- Job: the dummy engine seen through a toy car's rear deck; it also carries the two pins on which the cab springs open.
- Datum: x rearward, y from the car's middle, z up from the floor.
- Deck openings: x 100 to 127.4, y ±6.2; and one each side, x 101.3 to 121.5, y 11 to 17. The deck slopes down rearward, from z 59.4 to 54.3 in the middle and from 63.3 to 57.3 at the sides.
- Body bosses for ST2.2 screws: (98, ±13.9), facing down at z 56.5.
- Cab pins: 2.8 mm, axis x 91.6, z 67, y 11.6 to 14.4 each side. They turn 92° and are already in place when this part comes up from below. A body rib stops them rising.
- A bulkhead's rear face stands at x 88.7 to 88.9. It is open in front of each pin, where the pins come in: from z 65.3 to 68.6, and out to y 14.7.
- Load: 70 N on each pin, down and forward.
- 300,000 a year, cheap.

One ABS moulding can be both ornament and bearing, since both sit under the same deck. A 1 mm plate at z 51.8 to 52.8 joins everything. From it rise the ribbed engine block and two intake pods, hollow with 0.95 mm walls, and about 0.1 mm clear of their openings.

Each cab pin lies in a fork: a hollow post with a round-bottomed pocket, open at the top because the part comes up under pins already in place. The pocket is 2.95 mm wide and shut at its outer end, which keeps the cab central. The pin bears over about 2 mm, so 70 / (2.8 × 2) = 12.5 MPa, which ABS takes. The post stands about 0.1 mm behind the bulkhead, which backs it against the forward push below z 65.3 and outside y 14.7. Right in front of the pin the bulkhead is open, and the pocket's front wall is only 1.1 mm at its thinnest. A push at 45° passes below that wall: the post's front lies 2.6 mm ahead of the pin's axis, so the push meets it at z 67 - 2.6 = 64.4, where the bulkhead backs it. A push flatter than about 33° would bend the thin wall, so the load's angle must be settled before the mould is cut.

A screw cup stands right beside each fork and holds its foot up against the pin's downward push. Two pads at x 118 to 121 bear under the deck, so the tail end can't rise. Everything draws straight up and down, without slides.

CAD program (CadQuery, mm):

```python
"""Engine insert. Shows through the rear deck; its two forks carry the cab's trunnions."""

import math
import cadquery as cq

WALL = 1.2  # the shells that show
THIN = 0.95
CLEAR_D = 2.5
HEAD_ROOM_D = 4.8
UNDER_HEAD = 1.2  # what most screws clamp
CAB_PIVOT = (91.6, 67)
LIFT_PIVOT = (71.5, 44.5)
NOSE_PIVOT = (36, 27.5)
PIN_PLAY = 0.15
TRUNNION_D = 2.8
NECK_Y = (7.2, 11.6)
TRUNNION_Y = 14.4
ROOF_STEP = 0.5  # the rear roof lies this much lower, so that the cab's edge swings over it
DECK_LINE = [(85, 68.2), (126, 55.9), (140, 55.4)]
POD = [(101.3, 11, 2), (121.5, 11.4, 1.5), (121.5, 15.6, 1.5), (111, 17, 20), (101.3, 16.6, 2)]
POD_TOP = [(100, 63.9), (103.8, 64.8), (107.6, 64.8), (111.4, 63), (115.2, 60.4), (119, 58.8), (122.8, 57.8)]
ENGINE = (100, 127.4, 6.2)  # from, to, half width
ENGINE_TOP = [(98, 59.4), (103, 60.8), (111, 59.9), (128, 54.6)]
ENGINE_Z, ENGINE_SEAT_Z, ENGINE_SCREWS = 52.8, 56.5, [(98, -13.9), (98, 13.9)]
FORK = (88.8, 95, NECK_Y[1] + 0.3, TRUNNION_Y + 1.6)  # the foot of a trunnion's bearing
CABIN_ROWS = (
    (33, 25, 51.5, 42, 36, 4, 0.3, 3, 0),
    (39, 28.5, 56.3, 42, 36, 5, 0.3, 3.6, 0),
    (46, 29.2, 62.1, 42, 36, 6, 0.3, 4.2, 0),
    (55, 29.4, 68.8, 42, 36, 7, 0.29, 4.2, 0),
    (63, 29.9, 72.5, 42, 36, 7.5, 0.29, 3, 0),
    (72, 30.8, 73.2, 42, 36, 8, 0.3, 2, 0),
    (82, 31.4, 72.9, 42, 36, 8, 0.32, 2, 0),
    (94, 31.2, 70.8, 42, 36, 8, 0.33, 2.2, 0),
    (104, 30.6, 66.4, 42, 36, 9, 0.33, 1.6, 0),
    (116, 29, 62.2, 42, 36, 9, 0.33, 1, 0),
    (126, 27, 58.4, 42, 36, 9, 0.33, 0.8, 0),
    (133, 23, 52.5, 42, 36, 8, 0.33, 0.6, 0),
)
Y, Z = cq.Vector(0, 1, 0), cq.Vector(0, 0, 1)


def polar(centre, radius, angle):
    return centre[0] + radius * math.cos(math.radians(angle)), centre[1] + radius * math.sin(math.radians(angle))


def both(half):
    """An outline that is symmetric about the car's middle, from its half in (x, y)."""
    return [*half, *((x, -y, *r) for x, y, *r in reversed(half) if y)]


def rect(u0, u1, v0, v1, radius=0):
    return [(u0, v0, radius), (u1, v0, radius), (u1, v1, radius), (u0, v1, radius)]


def outline(workplane, corners, inset=0.0):
    """Lines and arcs through corners (u, v) or (u, v, radius), drawn in by inset all round."""
    points = [cq.Vector(c[0], c[1], 0) for c in corners]
    hand = math.copysign(1, sum(a.cross(b).z for a, b in zip(points, points[1:] + points[:1])))
    ends = []
    for k, p in enumerate(points):
        come, go = (p - points[k - 1]).normalized(), (points[(k + 1) % len(points)] - p).normalized()
        turn = math.atan2(come.cross(go).z, come.dot(go))
        inward = Z.cross(come + go).normalized() * hand
        p = p + inward * (inset / math.cos(turn / 2))
        radius = corners[k][2] if len(corners[k]) > 2 else 0
        if radius:
            radius = max(radius - inset * hand * math.copysign(1, turn), 0.1)
            run = radius * math.tan(abs(turn) / 2)
            crown = p + (go - come).normalized() * (radius / math.cos(turn / 2) - radius)
            group = [p - come * run, crown, p + go * run]
        else:
            group = [p]
        ends.append([(q.x, q.y) for q in group])
    for k, group in enumerate(ends):
        workplane = workplane.lineTo(*group[0]) if k else workplane.moveTo(*group[0])
        if len(group) == 3:
            workplane = workplane.threePointArc(group[1], group[2])
    return workplane.close()


def prism(corners, start, end, draft, inset=0.0):
    """The outline in (x, y) run up from start to end; it narrows by draft degrees on its way."""
    levels = [(start, inset), (end, inset + (end - start) * math.tan(math.radians(draft)))]
    wires = [outline(cq.Workplane("XY", origin=(0, 0, level)), corners, drawn_in).val() for level, drawn_in in levels]
    return cq.Workplane(obj=cq.Solid.makeLoft(wires, True))


def slab(corners, start, end):
    """The outline in (x, z) run across the car from y = start to y = end."""
    return outline(cq.Workplane("XZ", origin=(0, start, 0)), corners).extrude(start - end)


def peg(at, diameter, start, end, draft):
    """A round boss or hole from start to end; it narrows by draft degrees on its way."""
    length = end - start
    tip = diameter / 2 - length * math.tan(math.radians(draft))
    return cq.Workplane(obj=cq.Solid.makeCone(diameter / 2, tip, length, cq.Vector(*at, start), Z))


def pair(solid):
    """The solid and its mirror image on the other side of the car."""
    return solid.mirror("XZ", union=True)


def even(rows, count):
    """Rows at even steps, on curves that pass through the given ones and never overshoot them."""
    steps = [math.hypot(b[0] - a[0], max(abs(b[1] - a[1]), abs(b[2] - a[2]))) for a, b in zip(rows, rows[1:])]
    rates = [[(v - u) / h for u, v in zip(a, b)] for a, b, h in zip(rows, rows[1:], steps)]
    slopes = [rates[0], *([2 * p * q / (p + q) if p * q > 0 else 0 for p, q in zip(a, b)] for a, b in zip(rates, rates[1:])), rates[-1]]
    out = []
    for i in range(count):
        s, k = i * sum(steps) / (count - 1), 0
        while k < len(steps) - 1 and s > steps[k]:
            s, k = s - steps[k], k + 1
        t, h = s / steps[k], steps[k]
        out.append([(1 + 2 * t) * (1 - t) ** 2 * a + t * (1 - t) ** 2 * h * p + t * t * (3 - 2 * t) * b + t * t * (t - 1) * h * q
                    for a, b, p, q in zip(rows[k], rows[k + 1], slopes[k], slopes[k + 1])])
    return out


def ring(x, half, top, mid, bottom, fullness, lean, crown, valley):
    """Points round one section, from the keel: widest at mid, leaning in above it, its top crowned or with a valley."""
    points = [cq.Vector(x, 0, bottom)]
    for angle in (-60, -35, -15, 0, 12, 23, 32, 39, 45, 51, 58, 67, 78, 90):
        c, s = math.cos(math.radians(angle)), math.sin(math.radians(angle))
        n = fullness if angle > 0 else 3.2
        reach = (abs(c) ** n + abs(s) ** n) ** (-1 / n)
        u, v = c * reach, s * reach
        rise = v * (top - mid - crown * u * u - valley * max(1 - (u / 0.6) ** 4, 0)) if angle > 0 else v * (mid - bottom)
        points.append(cq.Vector(x, u * (half - lean * rise), mid + rise))
    return points + [cq.Vector(p.x, -p.y, p.z) for p in reversed(points[1:-1])]


def cabin_skin(depth=0.0, count=26):
    """The smooth solid through the cabin's rows, or the one that lies depth under its surface."""
    grid = [ring(*row) for row in even(CABIN_ROWS, count)]
    wires = []
    for i, points in enumerate(grid):
        before, after, moved = grid[max(i - 1, 0)], grid[min(i + 1, count - 1)], []
        for j, p in enumerate(points):
            tangent = (points[(j + 1) % len(points)] - p).normalized() + (p - points[j - 1]).normalized()
            along = after[j] - before[j]
            moved.append(p - tangent.cross(along).normalized() * depth)
        if i in (0, count - 1):
            middle = sum(p.x for p in moved) / len(moved)
            moved = [cq.Vector(middle, p.y, p.z) for p in moved]
        spline = cq.Edge.makeSpline(moved, periodic=True, parameters=[float(k) for k in range(len(moved) + 1)])
        wires.append(cq.Wire.assembleEdges([spline]))
    return cq.Workplane(obj=cq.Solid.makeLoft(wires))


def way(start, end):
    return math.degrees(math.atan2(end[1] - start[1], end[0] - start[0]))


def taken_up(pivot):
    """The middle of a pivot's hole. The shut cab is pulled rearward and up, so its pins' holes lie half the play forward and down."""
    return polar(pivot, PIN_PLAY / 2, way(LIFT_PIVOT, NOSE_PIVOT))


def engine_forms(depth=0.0):
    """The two intake pods and the ribbed engine, or the hollows that lie depth inside them."""
    low = ENGINE_Z - 0.5 - 2 * depth
    sections = [outline(cq.Workplane("YZ", origin=(x, 0, 0)),
                        [(10.5, 45), (17.5, 45), (17.5, z - 2.3 * depth, 3.3), (10.5, z - 2.3 * depth, 3.3)]).val()
                for x, z in POD_TOP]
    hump = cq.Workplane(obj=cq.Solid.makeLoft(sections))
    pod = prism(POD, low, 68, 0.7, 0.05 + depth).intersect(hump)
    block = prism(rect(ENGINE[0], ENGINE[1], -ENGINE[2], ENGINE[2], 1), low, 64, 0.7, 0.05 + depth)
    block = block.intersect(slab([(98, 45), *((x, z - 1.4 * depth) for x, z in ENGINE_TOP), (128, 45)], -9, 9))
    return pair(pod).union(block)


(x, z), (front, back, inner, outer) = taken_up(CAB_PIVOT), FORK
low, r = ENGINE_Z - 1, (TRUNNION_D + PIN_PLAY) / 2
plate = [(99, 10.2), (95.6, 10.2), (93.9, inner), (front, inner), (front, outer), (94, outer), (95.8, 17.6), (120, 17.6, 3), (122.4, 15.6, 2),
         (122.4, 7.2), (ENGINE[1] + 1, 7.2, 1)]
body = outline(cq.Workplane("XY", origin=(0, 0, low)), both(plate)).extrude(ENGINE_Z - low)
body = body.union(engine_forms())
for y in (-3.9, -1.3, 1.3, 3.9):
    body = body.cut(slab([(103, 62), (104, 60.35), (111, 59.55), (128, 54.25), (128, 62)], y - 0.35, y + 0.35))
dimple = cq.Workplane(obj=cq.Solid.makeTorus(9, 1.8, cq.Vector(115.9, 14, 71.9), Y))
body = body.cut(pair(dimple))  # the pods' oval dimples

# Each fork is a hollow post between the bulkhead and a screw's cup, with a pocket that is shut at its outer end
fork = prism(rect(*FORK), ENGINE_Z, z + 1.2, 0.6).intersect(cabin_skin(ROOF_STEP + WALL + 0.2))
fork = fork.cut(slab(rect(x - r, x + r, z - r, 72, r - 0.05), 0, TRUNNION_Y + 0.2))
body = body.union(pair(fork))
for at in ENGINE_SCREWS:
    body = body.union(peg(at, HEAD_ROOM_D + 2 * THIN + 0.2, ENGINE_Z, ENGINE_SEAT_Z, 1))
body = body.union(pair(prism(rect(back - 0.5, POD[0][0] + 0.8, inner + 0.6, outer - 0.6), ENGINE_Z, ENGINE_SEAT_Z, 1)))

# pads that bear under the deck
deck = slab([*((u, v - (WALL + 0.05) * 1.05) for u, v in DECK_LINE), (DECK_LINE[-1][0], 80), (DECK_LINE[0][0], 80)], -40, 40)
body = body.union(pair(prism(rect(118, 121, 9.2, 12), ENGINE_Z, 60, 1).cut(deck)))

# the hollows, open below
body = body.cut(engine_forms(THIN))
body = body.cut(pair(prism(rect(front, back, inner, outer), low, z - r - 1.4, 0.6, THIN + 0.05)))
for at in ENGINE_SCREWS:
    body = body.cut(peg(at, HEAD_ROOM_D + 0.1, low, ENGINE_SEAT_Z - UNDER_HEAD, 1))
body = body.cut(cq.Workplane("XY", origin=(0, 0, low)).pushPoints(ENGINE_SCREWS).circle(CLEAR_D / 2).extrude(60 - low))

result = body
```
